This part holds one electric motor on the end of a quadcopter arm. Datum: motor axis, with the arm running toward −X.

- The arm is a 12.7 mm square tube ending at X −14.7. It has a vertical 3.2 mm hole at X −40.
- A counter-plate under the tube has 3.2 mm holes at (−40, 0) and (−19.5, ±8).
- The motor stands on top. It has M3 holes on a cross, one pair 16 mm apart and the other 19 mm. Its shaft clip, up to 8 mm across, projects below.
- Thrust is 8 N upward, torque 0.15 N m, with rotor vibration.
- When folded, the neighbouring motor axis is 40 mm to the side, with an equal seat on it.
- 400 a year are needed, and students must be able to change one with hand tools.

Thrust tries to peel the overhanging seat off the tube. The worst section is at the two side screws: 8 × 19.5 = 156 N mm on 18.7 mm of laminate left between and beside the holes. In 2 mm FR4 that is about 12 MPa, so the thickness serves stiffness under the vibrating motor more than strength.

The plate is routed from sheet, with no tooling to pay for. It is 27.5 mm wide under the motor, which leaves 12.5 mm to the folded neighbour, and tapers to the tube's 12.7 mm at the tail.

Four slots at 45° to the arm run from 8 to 9.5 mm radius. Each takes either hole spacing, so the motor can be turned by quarter turns to suit its wires. An 8.5 mm centre hole clears the shaft clip and leaves 2.1 mm of material to the slots.

The part in build123d (millimetres):

```python
"""Motor plate."""

from build123d import *

TUBE = 12.7  # half-inch square tube
BLACK_SHEET = 2.0  # black FR4
M3_HOLE = 3.2  # ISO 273 close fit; also the width of the slots that M3 screws ride in
BESIDE_TUBE = 8.0  # from a tube's axis to the screws that pass beside it
SEAT_WIDTH = 27.5
SEAT_TAIL = 46.0
SEAT_SHOULDER = 14.5
SEAT_NOSE = 16.5
SEAT_CHAMFER = 8.5
SEAT_CORNER = 1.5
SEAT_BORE = 8.5
MOTOR_BOLTS = (16.0, 19.0)  # the M3 cross of 22-series outrunners, 16 x 19
SEAT_INNER_SCREW = 40.0
SEAT_SIDE_SCREWS = 19.5
SEAT_SCREWS = [(-SEAT_INNER_SCREW, 0), (-SEAT_SIDE_SCREWS, -BESIDE_TUBE), (-SEAT_SIDE_SCREWS, BESIDE_TUBE)]

half = [(SEAT_NOSE, SEAT_WIDTH / 2 - SEAT_CHAMFER), (SEAT_NOSE - SEAT_CHAMFER, SEAT_WIDTH / 2), (-SEAT_SHOULDER, SEAT_WIDTH / 2), (-SEAT_TAIL, TUBE / 2)]
with BuildPart() as plate:
    with BuildSketch() as outline:
        Polygon(*half, *[(x, -y) for x, y in half[::-1]], align=None)
        fillet(outline.vertices(), SEAT_CORNER)
        with PolarLocations(sum(MOTOR_BOLTS) / 4, 4, start_angle=45):
            SlotCenterToCenter((MOTOR_BOLTS[1] - MOTOR_BOLTS[0]) / 2, M3_HOLE, mode=Mode.SUBTRACT)
    extrude(amount=BLACK_SHEET)
    Hole(SEAT_BORE / 2)
    with Locations(*SEAT_SCREWS):
        Hole(M3_HOLE / 2)

result = plate.part
```
